Inside each driven wheel of a pool cleaner there is unused room, and the heavy drive end needs lift: at least 0.3 litres displaced per wheel, at depths to 10 m, turning with the wheel at 34 rpm. Measured inward from the wheel's web, the drum's bore is 131.2 mm at the web and 132.2 mm at its open edge, 35 mm in; the axle's flange is 38 mm across and 7 mm thick. Parts that stand still reach in from the other side: the axle's tube with its bush, 25 mm across, from 7 mm, a cone from 25 mm across at 11 mm to 76 mm at 27 mm, a ring 83 mm across from 27 mm on, and ribs over the full width from 36.5 mm. The yearly need is 4,000.

Lift comes from volume, so the block fills what the moving and the standing parts leave free. Rigid closed-cell foam suits this: it must bear 1 bar without shrinking or soaking up water.

The outside tapers from 131.8 mm to 130.6 mm with the drum's draft, which leaves 0.2 to 0.3 mm for the bond. The block is 33.5 mm deep and ends 3 mm short of the ribs. Its hollow follows the cone and the ring with at least 2 mm of running room.

That makes about 340 cm³, or 3.3 N of lift less the foam's own weight. All faces open toward the foot, so a core forms the hollow in one pull.

The model, in build123d:

```python
"""Wheel float."""

import functools
import math
from build123d import *

DRAFT = 1
WALL = 3
DRUM_IN = 126
DRUM_WALL = 2.4
GROOVE_R = 68.5
WEB_IN = 161
BUSH_T = 1
AXLE_FLANGE_D = 38
AXLE_FLANGE_T = 7
FRAME_IN = 117
FRAME_OUT = FRAME_IN + WALL
TUBE_OUT = WEB_IN - AXLE_FLANGE_T - BUSH_T
RIB_RING_R = 40
RIB_RING_TOP = FRAME_OUT + 14


def lean(height, angle):
    return height * math.tan(math.radians(angle))


@functools.cache
def make_wheel_float():
    """In each driven wheel, clear of the ribs that stand still; it lifts the heavy end.

    z runs outward along the axle from the robot's centre plane: the wheel's web is at 161, the block's foot at 127.5.
    """
    rim, foot, ring, bore = GROOVE_R - DRUM_WALL - 0.2, DRUM_IN + 1.5, RIB_RING_R + 3.5, AXLE_FLANGE_D / 2 + 2
    with BuildPart() as block:
        with BuildSketch(Plane.XZ):
            Polygon((ring + 0.3, foot), (rim, foot), (rim - lean(WEB_IN - foot, DRAFT), WEB_IN), (bore, WEB_IN), (bore + 0.3, TUBE_OUT - 4.5), (ring, RIB_RING_TOP + 2), align=None)
        revolve(axis=Axis.Z)
    return block.part


result = make_wheel_float()
```
